A flat strip keeps adhesive drips off a linear guide. Four of these parts, one near each corner, hold the strip at its distance from the beam.

Take the beam's machined seat as zero. The strip's back lies at 32.5 mm, and a moving carriage passes behind it with its face at 31.5 mm, so all four must agree closely. At each place an M3 countersunk screw goes through the strip and this part into a thread in the seat, and clamps with up to 1 kN. Measured from the screw's axis, the end of a guide rail is 5.5 mm away on one side and a column 4.5 mm away on the other. At the end of its overrun the carriage comes within 5 mm, and the guide block under it, which reaches up to 24 mm, within 3.25 mm.

The robot is made 300 times a year, so 1,200 of these.

The strip has only 1 mm of air over the carriage, so the length must be held closely. I make a plain tube 32.5 mm long and face its end to length after parting.

The outside is 6 mm. That leaves 1.5 mm to the column, 2 mm to the carriage at its overrun, and 2.5 mm to the rail. The guide block stops only 0.25 mm away, so the post can't be thicker and must stand square. The bore is 3.4 mm, normal clearance for the M3 screw that holds everything together, so the part needs no thread or flange of its own. But the bore also lets the post sit 0.2 mm off the screw's axis, and on the guide block's side that would leave a gap of only 0.05 mm. So the post must be held toward the column while its screw is tightened, which makes the gap to the block 0.45 mm.

The ring that carries the clamp force is π/4 x (6² - 3.4²) = 19 mm². At 1 kN it sees 52 MPa, which 6061-T6 takes without yielding. It is drilled and parted from bright bar, so the outside needs no turning, then tumbled and anodised. Both ends are alike and it can't go in upside down.

The part in CadQuery (millimetres):

```python
"""Cover post."""

import cadquery as cq

STRIP_BACK = 32.5
CLEARANCE = {2.2: 2.6, 2.5: 2.9, 3: 3.4, 4: 4.5, 5: 5.5, 6: 6.6, 8: 9, 10: 11}

POST_D = 6

result = (
    cq.Workplane("XY")
    .circle(POST_D / 2)
    .circle(CLEARANCE[3] / 2)
    .extrude(STRIP_BACK)
)
```
